Stop a 0.19 kg battery from sliding on the top plate of a racing quadcopter. A strap holds it down, and hard turns press it with 19 N. The datum is the middle of the frame, 28 mm behind the plate's front end, x to the left, y to the rear.

- Screw heads, 6 mm across, lie flush at (±20.5, −24.0) and (±22.3, 22.3). A key must reach them with the pad in place.
- The plate's sides are at x = ±17 from y = −6 to 6.5, where the strap passes.
- A front window has corners near (±14, −17) and (±11, 3), and its rear edge steps forward to (±5, −8).
- Two rear windows begin at y = 10. A strip 6 to 7 mm wide runs between them.

The pad has to stay on through rain, heat and many battery changes, and the battery must lie level. It is put on last, by hand. We need 1,000 a year.

Grip and weather both point to rubber, and chloroprene (CR) stands rain and sun. I use 1.5 mm self-adhesive sheet, so the pad needs no fasteners and lies level. It is cut in one stroke of a steel-rule die, which makes any flat outline cheap.

The pad keeps to the plate's solid areas. At the waist its sides stand 0.5 mm inside the plate's edge, so the strap does not catch and peel it. Its window follows the plate's, set back by 0.4 mm, which leaves room for placing it by hand.

Hollow corners curve round the four screws and leave them open to the key. At the rear, a narrow tail runs back between the two windows to y = 32, which supports the battery further along its length. Most outer corners are rounded to 0.6 mm.

The model, in build123d:

```python
"""Battery pad."""

import math
from build123d import *

PAD_T = 1.5
BAT_WINDOW = [(13, -16, 1.2, -24), (10.3, 2.3, 1.2, 18), (5.3, -6.7, -1, 6.5)]
BAT_BROW_R = 36
PAD_INSET = 0.4
PAD_BROW_R = 28
PAD_OUTLINE = [
    (14.8, -22.2, 0.6, -8),  # round the front screw
    (20.6, -18.2, 0.6, 0),
    (31.5, -5.5, -15, 0),  # waist
    (26.5, 6.5, -10, 0),
    (20.3, 15.8, 0.6, -6),  # round the rear screw
    (17.8, 18, 0.6, -26),
    (7.5, 14.3, -4.5, 0),  # round the rear window
    (0, 30, 2.2, 0),  # tail
]


def symmetric(half, across):
    """The whole ring of corners from its left half; across is the radius of the edge that closes it in front."""
    edges = [across, *(row[3] for row in half[:-1])]
    other = [(-x, y, r, edge) for (x, y, r, _), edge in zip(half, edges)][::-1]
    return (half[:-1] if half[-1][0] == 0 else half) + other


def tangent_edge(first, second):
    """Start, middle and end of the edge that touches two corner circles."""
    a, b, ra, rb, radius = Vector(first[:2]), Vector(second[:2]), first[2], second[2], first[3]
    span, way = (b - a).length, (b - a).normalized()
    left = Vector(-way.Y, way.X)
    if radius == 0:
        lean = (ra - rb) / span
        out = way * lean - left * math.sqrt(1 - lean**2)
        return a + out * ra, None, b + out * rb
    foot = (span**2 + (radius - ra) ** 2 - (radius - rb) ** 2) / (2 * span)
    centre = a + way * foot + left * math.copysign(math.sqrt((radius - ra) ** 2 - foot**2), radius)
    start, end = a + (a - centre) * (ra / (radius - ra)), b + (b - centre) * (rb / (radius - rb))
    return start, centre + ((start + end) / 2 - centre).normalized() * abs(radius), end


def outline(corners, grow=0):
    """A sketch of tangent lines and arcs round the corner circles."""
    corners = [(x, y, r + grow, edge and edge + grow) for x, y, r, edge in corners]
    edges = [tangent_edge(a, b) for a, b in zip(corners, corners[1:] + corners[:1])]
    with BuildSketch() as sketch:
        with BuildLine():
            for (x, y, r, _), before, (start, middle, end) in zip(corners, edges[-1:] + edges, edges):
                chord = (start - before[2]).normalized()
                ThreePointArc(before[2], Vector(x, y) + Vector(chord.Y, -chord.X) * r, start)
                if middle is None:
                    Line(start, end)
                else:
                    ThreePointArc(start, middle, end)
        make_face()
    return sketch.sketch


with BuildPart() as part:
    extrude(outline(symmetric(PAD_OUTLINE, -PAD_BROW_R)), PAD_T)
    extrude(outline(symmetric(BAT_WINDOW, -BAT_BROW_R), PAD_INSET), PAD_T, mode=Mode.SUBTRACT)

result = part.part
```
